Gas is shut off where this ring meets a metal seat. Distances are from the metal plate that backs it.

- Plate: 17 mm across. From its middle rises a neck, 5.5 mm across and 1.25 mm long, under a 7.2 mm button that ends at 3.05 mm.
- The ring is put on over the button and must stay without glue, with no leak path between ring and neck.
- The button must stand at least 1 mm in front of the ring.
- Seat: a round edge, 13 mm across, in a chamber of 20 mm bore.
- Force on the seat: 1.2 to 1.5 N from a spring, and up to 0.9 N from gas at 65 mbar.
- Natural gas and LPG, up to 150 °C, 40,000 closings.
- 100,000 a year.

With little more than 1 N to seal a 13 mm circle, the face must be flat and free of flash. So the ring is cut from cured sheet rather than moulded to shape. The rubber is FKM: nitrile would harden at 150 °C.

It is 17 mm across, the same as its plate, and covers the seat by 2 mm all round.

The thickness is 1.5 mm. The neck leaves only 1.25 mm under the button, so the rubber is squeezed by 17% there. The hole is 5 mm and stretches by 10% round the 5.5 mm neck. Together they hold the ring on and close the way behind it. Going over the 7.2 mm button the hole stretches by 44% for a moment, which FKM can take. The button still stands 1.55 mm in front.

The part in FreeCAD (millimetres):

```python
"""Sealing washer."""

import FreeCAD as App
import Part
from FreeCAD import Vector

DISC_D = 17
WASHER_T = 1.5
WASHER_HOLE_D = 5

disc = Part.makeCylinder(DISC_D / 2, WASHER_T)
hole = Part.makeCylinder(WASHER_HOLE_D / 2, WASHER_T + 2, Vector(0, 0, -1))

result = disc.cut(hole)
Part.show(result)
```
